This plate joins two hull boxes along one side of a tracked robot, and carries the rear track wheel and tail behind them. We need 600 a year.

Positions are x/z in mm: x forward from the front axle, z up from the ground.

- Front box: x −128 to 58, z 41 to 125, lower front corner cut by 22. Rear box: x −450 to −128.5, z 41 to 83.
- M4 screws: −108/54, −108/78, −122/106, −160/52, −160/68, −240/68, −370/52, −370/68, −408/106, −420/52, −420/68.
- Hub holder at 0/89: 48 spigot, six M4 on a 61 circle from 0°.
- Idler axle at −508/89: four M5 on a 36 circle from 45°, sliding 8 along x. Tensioner: M4 at −470/79 and −470/99.
- Tail at −564/66: three M4 on a 30 circle from 167°.
- Roller pin at −300/50: 9.9 pilot.
- A battery tray, 266 x 69, passes through at −265/122.

The belt pulls the idler forward with 310 N, 44 outside the plate.

Everything here is a flat pattern of holes, so I cut it by laser from 3 mm 6061-T6, deburr it and paint it.

The critical stretch is behind the rear box, where the plate stands alone. The belt bends it there with 310 N x 44 mm = 13.6 N m. At x = −470 it is 84 mm high, less two 4.5 mm holes. That leaves 75 x 3² / 6 = 112 mm³ and 121 MPa, under half of the alloy's yield of about 275 MPa. So I keep the full height there.

The battery tray gets a notch, open at the top, with 1 mm of clearance. The idler's four holes become slots with 8 mm of travel for tensioning. The hub holder's hole is 50 mm, 2 mm over its spigot, so that the hull box centres the holder and the plate doesn't. The roller pin's hole is a close 10 mm, because the plate does locate that. I mask this hole for painting, since a coat of 0.05 mm on its wall would use up the 0.1 mm of play.

Three windows with 8 mm corners take out weight where the boxes back the plate.

The part in build123d (millimetres):

```python
"""Side plate, drawn flat: x forward from the front axle, y up from the ground (the brief's z), z through the thickness."""

import math
from build123d import *

GASKET_T = 0.5
CLEAR = {2: 2.4, 2.5: 2.9, 3: 3.4, 4: 4.5, 5: 5.5, 6: 6.6}  # ISO 273 clearance holes
AXLE_Z, WHEELBASE = 89, 508
HOLDER_PCD = 61
HOLDER_SPIGOT = 48
IDLER_PCD, TENSION_X, TENSION_PITCH = 36, -470, 20
BOGIE, BUMPER = (-300, 50), (-240, 68)  # x, z
BOGIE_PILOT = 10
BELLY_Z = 41
PLATE_T = 3
NOSE_X = (-128, 58)
NOSE_TOP = 125
NOSE_CHAMFER = 22
TUB_X = (-450, NOSE_X[0] - GASKET_T)
SIDE_SCREWS = [(-108, 54), (-108, 78), (-160, 52), (-370, 52), (-420, 52), (-420, 68)]  # x, z
TAIL = (-564, 66)
TAIL_PCD = 30
ANTENNA_LEAN = 17
CRADLE_AT = (-265, 122)
CRADLE = (266, 69)
CRADLE_EARS = [(-105, -54), (105, -54), (-143, -16), (143, -16)]
SUB = Mode.SUBTRACT


def circle_of(pcd, count, start=0):
    """Points evenly spaced on a bolt circle."""
    return [polar(pcd / 2, start + k * 360 / count) for k in range(count)]


def polar(radius, degrees):
    return radius * math.cos(math.radians(degrees)), radius * math.sin(math.radians(degrees))


def shifted(points, by):
    return [(x + by[0], y + by[1]) for x, y in points]


def prism(sketch, z0, z1, plane=Plane.XY, mode=Mode.ADD):
    """Extrudes a sketch between two heights over a plane."""
    extrude(plane.offset(z0) * sketch, amount=z1 - z0, dir=plane.z_dir, mode=mode)


def rectangle(xs, ys, radius=0):
    with BuildSketch() as sketch:
        with Locations((sum(xs) / 2, sum(ys) / 2)):
            Rectangle(xs[1] - xs[0], ys[1] - ys[0])
        if radius:
            fillet(sketch.vertices(), radius)
    return sketch.sketch


def outline(points, radius=0):
    with BuildSketch() as sketch:
        with BuildLine():
            Polyline(*points, close=True)
        make_face()
        if radius:
            fillet(sketch.vertices(), radius)
    return sketch.sketch


def block(xs, ys, zs, radius=0, plane=Plane.XY, mode=Mode.ADD):
    prism(rectangle(xs, ys, radius), *zs, plane, mode)


def boss(d, z0, z1, at=((0, 0),), plane=Plane.XY, mode=Mode.ADD):
    with BuildSketch() as sketch:
        with Locations(*at):
            Circle(d / 2)
    prism(sketch.sketch, z0, z1, plane, mode)


def holes(d, z0, z1, at=((0, 0),), plane=Plane.XY):
    boss(d, z0, z1, at, plane, SUB)


def slots(d, travel, z0, z1, at, plane=Plane.XY):
    with BuildSketch() as sketch:
        with Locations(*at):
            SlotCenterToCenter(travel, d)
    prism(sketch.sketch, z0, z1, plane, SUB)


def side_holes(x0, x1):
    """Where side plates, cradles and bumpers are screwed to the hull between two x."""
    return [(x, z) for x, z in SIDE_SCREWS + shifted(CRADLE_EARS, CRADLE_AT) + [BUMPER] if x0 < x < x1]


HOLDER_SCREWS = circle_of(HOLDER_PCD, 6)
IDLER_SCREWS = circle_of(IDLER_PCD, 4, 45)
TENSION_SCREWS = [(0, -TENSION_PITCH / 2), (0, TENSION_PITCH / 2)]

notch = [CRADLE_AT[0] + s * (CRADLE[0] / 2 + 1) for s in (-1, 1)]
sill = CRADLE_AT[1] - CRADLE[1] / 2 - 1
with BuildPart() as plate:
    prism(outline([(NOSE_X[1] - NOSE_CHAMFER, BELLY_Z), (NOSE_X[1], BELLY_Z + NOSE_CHAMFER), (NOSE_X[1], NOSE_TOP), (notch[1], NOSE_TOP),
                   (notch[1], sill), (notch[0], sill), (notch[0], NOSE_TOP), (-535, NOSE_TOP), (-588, 82), (-588, 54), (-575, BELLY_Z)], 2), 0, PLATE_T)
    holes(HOLDER_SPIGOT + 2, 0, PLATE_T, [(0, AXLE_Z)])
    holes(BOGIE_PILOT, 0, PLATE_T, [BOGIE])
    holes(CLEAR[4], 0, PLATE_T, shifted(HOLDER_SCREWS, (0, AXLE_Z)) + shifted(TENSION_SCREWS, (TENSION_X, AXLE_Z))
          + shifted(circle_of(TAIL_PCD, 3, 150 + ANTENNA_LEAN), TAIL) + side_holes(TUB_X[0], 0))
    slots(CLEAR[5], 8, 0, PLATE_T, shifted(IDLER_SCREWS, (-WHEELBASE, AXLE_Z)))
    for xs, zs in (((-96, -44), (54, 112)), ((-226, -174), (52, 78)), ((-356, -320), (52, 78))):  # lightening windows
        block(xs, zs, (0, PLATE_T), 8, mode=SUB)

result = plate.part
```
